A copper electrode must be stuck to a plastic wall, and epoxy poured round it later must not creep between the two. We need the layer that goes in that joint.

Measure from the electrode's centre. The electrode is a flat plate, 45 x 32 mm with 5 mm corner radii. A boss rises from it towards the wall, 2.15 mm along the length and 7 mm off centre across the width. The boss is 10.7 x 8.7 mm at its root and passes through an opening of 11.1 x 9.1 mm in the wall, both with 1.85 mm corner radii. Behind the wall lies a solder joint that resin would spoil.

The gap between plate and wall should be 0.1 to 0.2 mm. The plate may reach 200 °C for a short time, and the wall is a plastic that should be spared some of that heat. There is no load beyond handling. Quantity: 240,000 a year.

Sealing and sticking have to happen in one thin layer that stands 200 °C, so this is aramid paper with adhesive on both faces. A poured glue could itself run through the opening, and it would need its own curing step.

The sheet is 0.15 mm thick, in the middle of the allowed gap. Its outline repeats the plate's 45 x 32 mm, so the plate is bonded right to its edge and does not touch the wall.

The hole repeats the wall's 11.1 x 9.1 mm opening and leaves the boss free. At its narrowest, the land between hole and edge is 16 - 7 - 4.55 = 4.45 mm wide. That is the path resin would have to creep.

Both contours are plain, so a steel-rule die cuts them from the roll.

The model, in OpenSCAD:

```openscad
// Barrier sheet. Adhesive on both faces: it seals the wall's opening round the boss, and spares the wall some of the plate's heat.
// The length runs along y, the width along z, and x points from the plate to the wall.
// y = 0 runs through the boss, so the electrode's centre is at y = -2.15, z = 0.

$fn = 96;

FLOOR = -2;
PLAY = 0.2;
PARTITION = 0.9;
CARRIER_FRONT = -54.3;
DISC_Y = (FLOOR + CARRIER_FRONT) / 2;
PLATE = [45, 32];
PLATE_R = 5;
SHEET_T = 0.15;
JOINT_Y = -26;
JOINT_Z = -7;
JOINT = [9, 7];
JOINT_R = 1;
SOLDER_T = 0.2;
PLATE_Y = DISC_Y - JOINT_Y;
BOSS_H = SHEET_T + PARTITION - SOLDER_T;

module rounded_rectangle(size, r) {
    offset(r = r)
        square([size.x - 2 * r, size.y - 2 * r], center = true);
}

// The hole through the wall (PARTITION thick) and the sheet for the electrode's boss.
module boss_opening() {
    translate([0, JOINT_Z])
        rounded_rectangle([for (size = JOINT) size + 2 * (BOSS_H + PLAY)], JOINT_R + BOSS_H);
}

module sheet() {
    rotate([90, 0, 90])
        linear_extrude(height = SHEET_T)
            difference() {
                translate([PLATE_Y, 0])
                    rounded_rectangle(PLATE, PLATE_R);
                boss_opening();
            }
}

sheet();
```
